Needed: a shelf for a camera and an air valve on a robot's forearm.

- It lies on a square tube, 50 mm outside, and is held by four M4 screws at ±17 mm from the tube's centre both ways. The tube is closed once assembled.
- Camera: a ball mount with a 24 mm round foot and a 1/4-20 thread in it. Its screw has an 11 mm head and must be reached from below.
- Valve: a block 18 long and 28 wide that hangs under the shelf behind the tube, with two M4 threads 18 mm apart across the arm. Its fittings reach 22 mm ahead of its centre, and the tubes need 30 mm more to bend.
- Someone will knock the free end: allow 50 N.
- Ten a year, indoors.

The shelf has to overhang the tube, because both the camera's screw and the valve need access from below. It is a flat strip of 4 mm 5052-H32, 127 x 50 mm, flush with the tube at the front and on both sides. Laser cutting makes the outline and all seven holes in one go.

From the tube's centre, the camera's hole is 34 mm back. The screw's head then clears the tube's wall by 3.5 mm. The valve's holes are 80 mm back, which leaves 33 mm between its fittings and the tube for the air lines to bend.

With 50 N on the free end, the stress is highest at the camera's hole: 50 x 68 / (43.4 x 4² / 6) = 29 MPa. The alloy yields at over 150, so it needs no fold or rib.

The part in build123d (millimetres):

```python
"""Top plate. x runs to the rear and z up from the underside; the tube's centre is at x = -18 (the first value of PINION_AT), y = 0."""

import math
from build123d import *

CLEAR = {2: 2.4, 3: 3.4, 4: 4.5, 5: 5.5, 6: 6.6, 8: 9, 10: 11}
PINION_AT = (-18, 5)
TOWER = 50
TOWER_SCREWS = 17
TOP_T = 4
TOP_END = 84
CAMERA_X = 16
VALVE_X = 62


def grid(half_x, half_y=None, x=0, y=0):
    return [(x + u * half_x, y + v * (half_y or half_x)) for u in (-1, 1) for v in (-1, 1)]


def frame(origin, z, x=None):
    """A place whose z axis points the given way."""
    return Plane(origin, x_dir=x or ((0, 1, 0) if abs(z[0]) > 0.9 else (1, 0, 0)), z_dir=z).location


def on_top(points, z, way=1):
    return [frame((x, y, z), (0, 0, way)) for x, y in points]


def outline(corners):
    """A face from corners (x, y) or (x, y, radius)."""
    ends, edges = [], []
    for before, here, after in zip(corners[-1:] + corners, corners, corners[1:] + corners[:1]):
        p = Vector(*here[:2])
        a, b = (Vector(*before[:2]) - p).normalized(), (Vector(*after[:2]) - p).normalized()
        r, half = here[2] if len(here) > 2 else 0, math.acos(max(-1, min(1, a.dot(b)))) / 2
        ends.append((p + a * (r / math.tan(half)), p + (a + b).normalized() * (r / math.sin(half) - r), p + b * (r / math.tan(half))) if r else (p, None, p))
    for (start, middle, end), following in zip(ends, ends[1:] + ends[:1]):
        if middle is not None:
            edges.append(Edge.make_three_point_arc(start, middle, end))
        if (following[0] - end).length > 1e-6:
            edges.append(Edge.make_line(end, following[0]))
    return Face(Wire(edges))


def oblong(x0, x1, y0, y1, r=0):
    return outline([(x0, y0, r), (x1, y0, r), (x1, y1, r), (x0, y1, r)])


def half_section(corners):
    """The half section of a turned piece from corners (radius, z) or (radius, z, chamfer)."""
    points = []
    for before, here, after in zip(corners[-1:] + corners, corners, corners[1:] + corners[:1]):
        p = Vector(here[0], 0, here[1])
        points += [p + (Vector(q[0], 0, q[1]) - p).normalized() * here[2] for q in (before, after)] if len(here) > 2 else [p]
    return Face(Wire.make_polygon(points))


def pad(face, start, end, plane=Plane.XY, mode=Mode.ADD):
    """Extrudes a face between two heights over a plane."""
    extrude(plane.offset(start) * face, amount=end - start, dir=plane.z_dir, mode=mode)


def bore(places, corners):
    tool = Solid.revolve(half_section(corners), 360, Axis.Z)
    add([place * tool for place in places], mode=Mode.SUBTRACT)


def holes(places, d, depth):
    bore(places, [(0, 0), (d / 2, 0), (d / 2, -depth), (0, -depth)])


TOWER_TIES = grid(TOWER_SCREWS, None, PINION_AT[0], 0)
VALVE_SCREWS = [(VALVE_X, s * 9) for s in (-1, 1)]

with BuildPart() as p:
    pad(oblong(PINION_AT[0] - TOWER / 2, TOP_END, -TOWER / 2, TOWER / 2, 3), 0, TOP_T)
    holes(on_top(TOWER_TIES + VALVE_SCREWS, TOP_T), CLEAR[4], TOP_T)
    holes(on_top([(CAMERA_X, 0)], TOP_T), CLEAR[6], TOP_T)

result = p.part
```
